- Carries an ultrasonic ranger on a servo arm that turns 90° each way at the front of a robot car.
- Datum: the arm's top face on the turning axis, y forward. The arm takes M2 screws at y = 0 and y = 8.
- Ranger: 45 × 20 mm board with 1.8 mm holes at 41 × 16.5. Two transducers, 16 mm across and 12 long, stand on its front 26 mm apart. Other parts there stand 3.4 mm high, so it comes with 4 mm spacers.
- It looks forward, level.
- A deck is 29 mm above the arm. A bumper, lower down, reaches 26 mm ahead of the axis, and nothing may swing out past it.
- Moving mass is about 14 g with the ranger. Indoor use; 20,000 a year.

The tight limit is the swing: everything must turn inside 26 mm. So the ranger sits behind an upright plate and looks through it, which puts the transducers over the axis. The plate's front face is 5 mm behind the axis, and the transducers end 1.8 mm ahead of it. The plate's corners swing at about 24 mm. Behind it the ranger's 1.6 mm thick board swings at 25.4 mm, and the ends of its M1.6 × 10 screws, put in from the front, at 25.9 mm, just inside the limit.

One strip of 1.2 mm aluminium does both jobs: a 16 mm wide foot with two 2.2 mm holes, bent up at the back into a plate of 47 × 22 mm. Its top is 25.6 mm above the arm, 3.4 mm below the deck. At 20,000 a year a blanking and bending die pays. 5052-H32 takes the 1.2 mm inside radius, equal to its thickness, without cracking.

The transducers pass through 16.4 mm holes, which leave 2.8 mm above and below. That is thin, but it only carries a few grams.

The model, in CadQuery:

```python
"""Ranger bracket. A foot on the servo's horn, bent up behind it into a plate that the transducers look through."""

import cadquery as cq

SIDES = (1, -1)  # right, left
M2_CLEAR = 2.2
SLOT_PLAY = 0.4
HORN_SCREW_R = 8
MAST_T, MAST_FOOT_W, MAST_TOE, MAST_BACK, MAST_PLATE, MAST_CORNER, MAST_NECK, MAST_NECK_R = 1.2, 16, 12, 5, (47, 22), 2, 1.2, 0.9
RANGER_HOLES = (41, 16.5)
RANGER_HOLE = 1.8
EYE_D = 16
EYE_PITCH = 26
RANGER_SCREWS = [(a * RANGER_HOLES[0] / 2, b * RANGER_HOLES[1] / 2) for a in SIDES for b in SIDES]
EYE_Z = 2 * MAST_T + MAST_NECK + MAST_PLATE[1] / 2

bend_y = MAST_T - MAST_BACK
foot = (
    cq.Workplane("XY")
    .center(0, (bend_y + MAST_TOE) / 2)
    .rect(MAST_FOOT_W, MAST_TOE - bend_y)
    .extrude(MAST_T)
    .edges("|Z and >Y")
    .fillet(MAST_CORNER)
    .faces(">Z")
    .workplane(origin=(0, 0, 0))
    .pushPoints([(0, 0), (0, HORN_SCREW_R)])
    .hole(M2_CLEAR)
)

bend = (
    cq.Workplane("XZ", origin=(0, bend_y, 0))
    .moveTo(0, MAST_T / 2)
    .rect(MAST_FOOT_W, MAST_T)
    .revolve(90, (0, 2 * MAST_T), (-1, 2 * MAST_T))
)

neck = (
    cq.Workplane("XZ", origin=(0, -MAST_BACK, 2 * MAST_T + MAST_NECK / 2))
    .rect(MAST_FOOT_W, MAST_NECK)
    .extrude(MAST_T)
)
neck_top = 2 * MAST_T + MAST_NECK
plate = (
    cq.Workplane("XZ", origin=(0, -MAST_BACK, EYE_Z))
    .rect(*MAST_PLATE)
    .extrude(MAST_T)
    .edges("|Y")
    .fillet(MAST_CORNER)
    .union(neck)
    .edges("|Y")
    .edges(
        cq.selectors.BoxSelector(
            (-MAST_FOOT_W / 2 - 1, -MAST_BACK - MAST_T, neck_top - 0.1),
            (MAST_FOOT_W / 2 + 1, -MAST_BACK, neck_top + 0.1),
        )
    )
    .fillet(MAST_NECK_R)
    .faces("<Y")
    .workplane(origin=(0, 0, EYE_Z))
    .pushPoints(RANGER_SCREWS)
    .hole(RANGER_HOLE)
    .faces("<Y")
    .workplane(origin=(0, 0, EYE_Z))
    .rarray(EYE_PITCH, 1, 2, 1)
    .hole(EYE_D + SLOT_PLAY)
)

result = foot.union(bend).union(plate)
```
